- Carries a loudspeaker facing backward, closes the air box in front of it and leads the sound to a grille without leaks.
- Datum: the robot's axis at table level, y to the rear.
- Driver: 40 mm square frame, 0.8 mm sheet, 37 mm cut-out, four 3.2 mm holes on a 33 mm square, 18 mm deep without the sheet, centred 56 high, held by four 2.9 × 6.5 mm thread-forming screws. A 2 mm foam gasket should be squeezed by about a third.
- Box: a tongue 56.4 × 55.6 mm outside, 1.2 thick, centred 52.1 high, reaches from y 19.5 to 21.9. The driver's magnet must end at y 20.95.
- Grille: 35 mm wide, in the robot's cup, a curved wall of 57.4 mm inside radius at 56 high. It leans outward: 53.1 mm at 36 high, 59.4 mm at 76. A 3 mm foam strip seals there, squeezed to 2 mm.
- Room: x ±30, 23 to 81.5 high. Behind y 41, nothing below 27 high.
- Needed: 50,000 a year.

The magnet's position fixes the driver's frame: its rear face lies at y 39.75. The baffle's inner face is at 41.1, so four standoffs 1.35 mm high carry the frame and squeeze the 2 mm gasket by 0.65 mm whatever the screw torque.

The screws enter blind bosses, with pilots 6.4 mm deep and closed at the end. Through holes would whistle.

A duct of 36 mm bore runs from the face toward the grille. Its end follows the cup's curve 2 mm away, so the foam strip is pressed evenly all round. It is short, and nearly as wide as the cone, to colour the sound little.

At the front a lip goes over the box's tongue with 0.1 mm for adhesive. From there the body tapers to 52 mm wide at the back, as the round cup requires. It is moulded in ABS with 2 mm walls, in a plain two-plate tool.

The model, in CadQuery:

```python
"""Speaker baffle."""

import math
import cadquery as cq

SHELL = 2.2  # wall of the outer shells
WALL = 2  # wall of the inner mouldings
DRAFT = 0.6
BOND = 0.1  # adhesive film
PILOT = 2.3
BOSS = 6.2
WIDTH = 125
CUP_CURVE = ((17, 0), (62, 0), (62, 71), (WIDTH / 2, 106))
GRILLE_Z = 56
BOX_Y, BOX_W, BOX_Z, BOX_TOP, BOX_ROUND = 17.5, 58, 23.5, 80.7, 8  # outline of the air box that the baffle closes
JOINT_Y, JOINT_LAP, TONGUE_T, LIP_PROUD = BOX_Y + WALL, 2.5, 1.2, 0.3  # a bonded lap joint: the baffle's lip goes over the box's tongue
BAFFLE_Y, BAFFLE_W, BAFFLE_Z, BAFFLE_TOP = 41.1, 52, 28, 80.3
DUCT_BORE = 36
DUCT_WALL = 2.4
DUCT_GAP = 2
SPEAKER_PITCH = 33
SPEAKER_SHEET = 0.8
SPEAKER_SCREWS, SPEAKER_PILOT_DEPTH = [(x * SPEAKER_PITCH / 2, y * SPEAKER_PITCH / 2) for x in (-1, 1) for y in (-1, 1)], 6.4
GASKET_T = 2
GASKET_SQUEEZE = 0.65
STANDOFF_D = 4.4
SPEAKER_Y = BAFFLE_Y - GASKET_T + GASKET_SQUEEZE - SPEAKER_SHEET
SOUND = cq.Plane(origin=(0, 0, GRILLE_Z), xDir=(1, 0, 0), normal=(0, 1, 0))  # its z is the distance behind the axis


def tan(degrees):
    return math.tan(math.radians(degrees))


def posts(points, d, tip, root):
    """Round posts, or the holes that core pins leave: d across at the tip, wider by the draft toward the root."""
    length = abs(root - tip)
    post = cq.Solid.makeCone(
        d / 2, d / 2 + length * tan(DRAFT), length, cq.Vector(0, 0, tip), cq.Vector(0, 0, root - tip)
    )
    return cq.Workplane(SOUND).pushPoints(points).eachpoint(lambda loc: post.moved(loc), True)


def pilots(points, d, mouth, floor):
    """Drafted holes for thread-forming screws, d across at half their depth."""
    return posts(points, d - abs(floor - mouth) * tan(DRAFT), floor, mouth)


def skin(curve, inset):
    """The body that lies an even inset inside the cup's outer body."""
    line = cq.Edge.makeBezier([cq.Vector(x, z, 0) for x, z in curve])
    points = []
    for k in range(17):
        p, t = line.positionAt(k / 16), line.tangentAt(k / 16)
        points.append((p.x - t.y * inset, p.y + t.x * inset))
    tangents = [(t.x, t.y) for t in (line.tangentAt(0), line.tangentAt(1))]
    return (
        cq.Workplane("XZ")
        .spline(points, tangents=tangents, scale=False)
        .lineTo(0, points[-1][1])
        .lineTo(0, points[0][1])
        .close()
        .revolve(360, (0, 0, 0), (0, 1, 0))
    )


def box_body(sections, inset=0):
    """The body through two or more rounded rectangles across y, each as (y, width, bottom, top)."""
    outlines = [
        cq.Sketch()
        .rect(width - 2 * inset, high - low - 2 * inset)
        .vertices()
        .fillet(BOX_ROUND - inset)
        .moved(cq.Location(cq.Vector(0, (low + high) / 2, -y)))
        for y, width, low, high in sections
    ]
    return cq.Workplane("XZ").placeSketch(*outlines).loft(ruled=True)


def box_rim(start, end, inset=0):
    """A slice of the box's outline, which the draft narrows toward the rear."""
    lean = (end - start) * tan(DRAFT)
    return box_body(((start, BOX_W, BOX_Z, BOX_TOP), (end, BOX_W - 2 * lean, BOX_Z + lean, BOX_TOP - lean)), inset)


def baffle_body(inset=0):
    lip = [(y, BOX_W + 2 * LIP_PROUD, BOX_Z - LIP_PROUD, BOX_TOP + LIP_PROUD) for y in (JOINT_Y, JOINT_Y + JOINT_LAP + 0.4)]
    return box_body((*lip, (BAFFLE_Y + WALL - inset, BAFFLE_W, BAFFLE_Z, BAFFLE_TOP)), inset)


face, seat, centre = BAFFLE_Y + WALL, SPEAKER_Y + SPEAKER_SHEET, [(0, 0)]
duct = posts(centre, DUCT_BORE + 2 * DUCT_WALL, WIDTH / 2, face).intersect(skin(CUP_CURVE, SHELL + DUCT_GAP))
baffle = (
    baffle_body()
    .faces(">Y")
    .edges()
    .fillet(WALL)
    .cut(baffle_body(WALL))
    .cut(box_rim(JOINT_Y, JOINT_Y + JOINT_LAP, WALL - TONGUE_T - BOND))
    .union(duct)
    .union(posts(SPEAKER_SCREWS, BOSS, seat + SPEAKER_PILOT_DEPTH + 1.1, face - 1))
    .union(posts(SPEAKER_SCREWS, STANDOFF_D, seat, BAFFLE_Y))  # the speaker's frame seats on these, which sets the gasket's squeeze
    .cut(pilots(SPEAKER_SCREWS, PILOT, seat, seat + SPEAKER_PILOT_DEPTH))
    .cut(posts(centre, DUCT_BORE, BAFFLE_Y, WIDTH / 2))
)

result = baffle
```
